Four microplates lie two by two on a shaker's flat stainless tray. Something must stand between the left and right pairs, as the fixed side that they are pressed against.

- Datum: the tray's middle, on its floor. The plates' inner ends must stop at x = ±5.5.
- Plates cover y from 5.5 to 91 mm and from -5.5 to -91. Their base flange is 2.41 mm high.
- Each plate is pressed on with about 3 N and shaken with 1.8 N.
- Two of the tray's M4 screws lie at y = ±48. Their heads are 7.6 mm across, on 7 mm washers, and must be reached from above.
- Fingers and cloths touch it; it is washed with the tray and wiped with 70% ethanol.
- The tray's inside is 203 mm long in y.
- Build rate: 2,000 machines a year, one in each.

The two screws in the middle of the strip settle the section. A solid bar would need deep counterbores, while an open U lets the heads sit inside and be reached from above.

I bend it from 1 mm stainless steel 304, like the tray, to which it can be spot welded. Outside it is 11 mm wide, which puts its faces at x = ±5.5. Inside there are 9 mm between the walls for the 7.6 mm heads, and the floor between the bends is 7 mm wide, just enough for the washers. The screw holes are 4.5 mm.

The walls are 5.5 mm high; the top of the plate's flange meets them just above the 2 mm bend radius. At 180 mm long, the rail backs each plate over 84.5 of its 85.5 mm and leaves 11.5 mm of floor free at each end for wiping. The cut edges are broken by 0.2 mm for fingers and cloths.

The part in build123d (millimetres):

```python
"""Divider."""

from build123d import *

CLEAR = {3: 3.4, 4: 4.5}  # screw holes
EDGE_BREAK = 0.2  # cut edges that a hand meets are brushed before polish or lacquer
TRAY_SCREW_R = 48
TRAY_T = 1
DIVIDER_L, DIVIDER_W, DIVIDER_H = 180, 11, 5.5


def bent_section(points, t, radius=None):
    """Sheet along a middle line, bent at an inside radius: one thickness, if none is given."""
    with BuildSketch() as section:
        with BuildLine():
            FilletPolyline(*points, radius=(radius or t) + t / 2)
        trace(line_width=t)
    return section.sketch


def channel(width, height, length):
    """A U of the tray's sheet along y, its cut edges broken."""
    t, a = TRAY_T, (width - TRAY_T) / 2
    section = bent_section([(-a, height), (-a, t / 2), (a, t / 2), (a, height)], t)
    with BuildPart() as u:
        with BuildSketch(Plane.XZ):
            add(section)
        extrude(amount=length / 2, both=True)
        cuts = u.faces().filter_by(Axis.Y) + u.faces().group_by(Axis.Z)[-1]
        chamfer(cuts.edges(), EDGE_BREAK)
    return u.part


rail = channel(DIVIDER_W, DIVIDER_H, DIVIDER_L)
with BuildPart() as divider:
    add(rail)
    with GridLocations(0, 2 * TRAY_SCREW_R, 1, 2):
        Hole(CLEAR[4] / 2)

result = divider.part
```
